At each end of a raised work deck people lean on a guard rail while fruit bins roll through underneath. This is the top rail.

It joins two upright posts of 40 mm square tube whose centre lines are 1,248 mm apart. The posts' upper ends may be cut to suit. The rail's top must come 1,118 mm above the floor, and a bin, whose top passes 882 mm above the floor, must clear it by at least 150 mm. Two people lean on it, 500 N each, in any direction, at worst both at mid-span. Bare hands hold it all day; rain and spray get everywhere, so no open tube ends. Needed: 120 a year.

Two people at mid-span bend the rail with at most 1,000 N × 1.248 m / 4 = 312 Nm. A 40 × 40 × 3 square tube has a section of 4,660 mm³, so that is 67 MPa, and plain S235 is enough. The same section as the posts makes a flush corner.

I saw both ends at 45°, to meet posts cut the same way. The mitre closes both tubes in one weld, leaves no open end for water, and gives hands a corner without a step. The long side, on top, measures 1,288 mm and the short side 1,208.

The tube is 40 mm deep, so its underside lies 1,078 mm above the floor, and a bin passes with 196 mm to spare. The piece needs two saw cuts and no holes. It is welded to its posts in a jig and painted as one frame.

CAD program (CadQuery, mm):

```python
"""End rail."""

import math

import cadquery as cq

END_POST = (40, 40, 3)
END_POST_X = 624


def hollow(plane, w, h, wall, length):
    """A cold-formed hollow section, EN 10219."""
    outer = plane.rect(w, h).extrude(length).edges("|Z").fillet(2 * wall)
    inner = plane.rect(w - 2 * wall, h - 2 * wall).extrude(length).edges("|Z").fillet(wall)
    return outer.cut(inner)


def mitred_tube(section, length, start, end):
    """A tube along z from 0; an end at a positive angle is longer on the +y side."""
    w, h, _ = section
    tube = hollow(cq.Workplane("XY", origin=(0, 0, -h)), *section, length + 2 * h)
    start_rise = h * math.tan(math.radians(start))
    end_rise = h * math.tan(math.radians(end))
    mitres = (
        cq.Workplane("YZ")
        .polyline([(-h, start_rise), (h, -start_rise), (h, length + end_rise), (-h, length - end_rise)])
        .close()
        .extrude(w, both=True)
    )
    return tube.intersect(mitres)


END_RAIL_CUT = (END_POST, 2 * END_POST_X, 45, 45)

result = mitred_tube(*END_RAIL_CUT)
```
